This part joins an air tool's body to its exchangeable head and contains the gearbox. Distances are in mm ahead of the body's front face.

- Body: M40×1 internal thread, 12 deep, outside 45.
- Ring gear: 34.06 × 24, from 12.9 ahead to 11.1 behind the face, then a 0.91 washer. You clamp both against the motor with 6 kN.
- Two 10×30×9 bearings, 40.2 to 22.2 ahead. Ahead of them turns a 16 spindle head.
- Head: 21 hexagon back to 58, then 20.8 round to its back end at 53. Two opposite 5 mm balls at 65.5 lock 0.75 behind its flats and must not fall in when it is out.
- Sleeve: bores 29.7 and 33.7, front at 72.5, sliding back 5.5 to stop at 42.5. Its spring, 30.2 inside, pushes on you at 49. A ring of 1 mm wire at 69.6 stops it forward.

The head twists you with 23 N m, and the ring gear twists back. Grease inside. Make 4,000 a year.

Nearly everything here is round and on one axis, so I turn it from C45 and blacken it. The 21.15 mm hexagon is broached, with a 2.5 mm wide groove behind it where the chips collect.

From the back, the bore steps from 34 mm for the ring gear to 30 mm for the bearings. The step between them pushes the ring gear against the motor. The 45 mm outside stops 0.8 mm short of the body, so the thread's pull goes into the stack. A groove for a 30 mm retaining ring holds the bearings.

Outside, the neck is 29.5 mm and the collar 33.5 mm, 0.2 mm under the sleeve's bores. The collar's front face seats the spring, and the 38 mm shoulder stops the sleeve. At the front lip only 1.3 mm covers the hexagon's corners.

The ball holes are 5.1 mm and end in 4.5 mm throats, so a ball can reach the head but not drop through.

The part in OpenSCAD (millimetres):

```openscad
// Nose housing. z runs back from the body's front face, so distances ahead of it are negative.

$fn = 96;
eps = 0.01;

BARREL_D = 45;
FLOAT = 0.2;
MOTOR_D = 34;
CYLINDER_LENGTH = 47;
FRONT_PLATE_T = 14;
SPINDLE_BEARING_OUTSIDE = 30;
SPINDLE_BEARING_WIDTH = 9;
PLANET_W = [6, 11];  // first and second stage
CARRIER_T = [6, 7];
RING_LENGTH = 24;
WASHER_T = 0.91;
X_REAR_PLATE = 73;
X_CYLINDER = X_REAR_PLATE - CYLINDER_LENGTH;
X_WASHER = X_CYLINDER - FRONT_PLATE_T - WASHER_T;
X_RING = X_WASHER - RING_LENGTH;
X_CARRIER = X_WASHER - (PLANET_W[0] + CARRIER_T[0] + 2 * FLOAT) - (PLANET_W[1] + CARRIER_T[1] + 2 * FLOAT);
X_CLIPS = X_CARRIER - 2.5;
X_BEARINGS = X_CLIPS - 2 * SPINDLE_BEARING_WIDTH;
X_NECK = -73.5;
X_SLEEVE = -72.5;
X_SHOULDER = -42.5;
X_TAPER = -27;
MOUTH_D = 27;
COLLAR_D = 33.5;
SHOULDER_D = 38;
JOINT_GAP = 0.8;  // stays open, so that the thread clamps ring gear, washer and motor
JOINT_THREAD_D = 40;  // M40 x 1, tightened to 50 N m by a strap wrench
JOINT_LENGTH = 12;
JOINT_RELIEF_D = 38.5;
NECK_D = 29.5;
X_COLLAR = -49;
X_SOCKET_FLOOR = -53;
X_HEX_END = -58;
X_BALLS = -65.5;
BALL_HOLE = 5.1;
BALL_THROAT = 4.5;
BALL_LIP = 11.2;
LAND_START = 3.6;
RAMP = 35;
WIRE_D = 1;
X_WIRE = X_SLEEVE + LAND_START - (WIRE_D - FLOAT * cos(RAMP)) / 2 / sin(RAMP);  // the ramp rests on the wire ring
NOSE_AF = 21;
NOSE_CORNERS = NOSE_AF / cos(30);
SOCKET_AF = NOSE_AF + 0.15;
SPINDLE_HEAD_D = 16;
BORE_CLIP_GROOVE_D = 31.4;
BORE_CLIP_GROOVE_W = 1.3;

// The length of a cone between two diameters.
function ramp(d0, d1, angle = RAMP) = (d1 - d0) / 2 / tan(angle);

// What lies between a turned outline of [diameter, z] and its axis.
module half_section(outline) {
    polygon([
        [0, outline[0][1]],
        for (p = outline) [p[0] / 2, p[1]],
        [0, outline[len(outline) - 1][1]]
    ]);
}

// Grooves are [diameter, start, end].
module groove(g) {
    translate([g[0] / 2, g[1]]) square([5, g[2] - g[1]]);
}

module recess(g) {
    translate([0, g[1]]) square([g[0] / 2, g[2] - g[1]]);
}

// A blind hole along z that ends in the drill's point.
module drill(d, depth) {
    rotate_extrude()
        polygon([[0, 0], [d / 2, 0], [d / 2, depth], [0, depth + 0.3 * d]]);
}

module hexagon(across_flats, start, end) {
    translate([0, 0, start])
        cylinder(d = across_flats / cos(30), h = end - start, $fn = 6);
}

module cross_hole(d, z) {
    translate([0, 0, z])
        rotate([90, 0, 0])
            cylinder(d = d, h = BARREL_D, center = true);
}

HOUSING = [
    [MOUTH_D - 1, X_NECK],
    [MOUTH_D, X_NECK + 0.5],
    [MOUTH_D, X_SLEEVE],
    [NECK_D, X_SLEEVE + ramp(MOUTH_D, NECK_D, 45)],
    [NECK_D, X_COLLAR],
    [COLLAR_D, X_COLLAR],
    [COLLAR_D, X_SHOULDER],
    [SHOULDER_D, X_SHOULDER],
    [BARREL_D, X_TAPER]
];
HOUSING_SPIGOT = [
    [BARREL_D, -JOINT_GAP],
    [JOINT_THREAD_D, -JOINT_GAP],
    [JOINT_THREAD_D, JOINT_LENGTH - 0.8],
    [JOINT_THREAD_D - 1.6, JOINT_LENGTH]
];
HOUSING_SOCKET = [
    [SOCKET_AF, X_NECK - eps],
    [SOCKET_AF, X_SOCKET_FLOOR],
    [SPINDLE_HEAD_D + 1, X_SOCKET_FLOOR]
];
HOUSING_SEATS = [
    [SPINDLE_HEAD_D + 1, X_BEARINGS - 1],
    [SPINDLE_BEARING_OUTSIDE - 5, X_BEARINGS - 1],
    [SPINDLE_BEARING_OUTSIDE - 5, X_BEARINGS],
    [SPINDLE_BEARING_OUTSIDE, X_BEARINGS],
    [SPINDLE_BEARING_OUTSIDE, X_RING],
    [MOTOR_D, X_RING],
    [MOTOR_D, JOINT_LENGTH - 0.4],
    [MOTOR_D + 0.4, JOINT_LENGTH],
    [MOTOR_D + 0.4, JOINT_LENGTH + eps]
];
WIRE_GROOVE = [NECK_D - WIRE_D, X_WIRE - 0.55 * WIRE_D, X_WIRE + 0.55 * WIRE_D];
JOINT_RELIEF = [JOINT_RELIEF_D, -JOINT_GAP, 2 - JOINT_GAP];
BORE_CLIP_GROOVE = [BORE_CLIP_GROOVE_D, X_CLIPS, X_CLIPS + BORE_CLIP_GROOVE_W];
CHIP_GROOVE = [NOSE_CORNERS + 0.6, X_HEX_END, X_HEX_END + 2.5];  // the broach runs out here

module housing() {
    difference() {
        rotate_extrude()
            difference() {
                half_section(concat(HOUSING, HOUSING_SPIGOT));
                groove(WIRE_GROOVE);
                groove(JOINT_RELIEF);
                half_section(concat(HOUSING_SOCKET, HOUSING_SEATS));
                recess(BORE_CLIP_GROOVE);
                recess(CHIP_GROOVE);
            }
        hexagon(SOCKET_AF + 0.01, X_NECK - eps, X_HEX_END + eps);
        cross_hole(BALL_THROAT, X_BALLS);
        for (side = [-1, 1])
            translate([0, side * NECK_D, X_BALLS])
                rotate([side * 90, 0, 0])
                    drill(BALL_HOLE, NECK_D - BALL_LIP);
    }
}

housing();
```
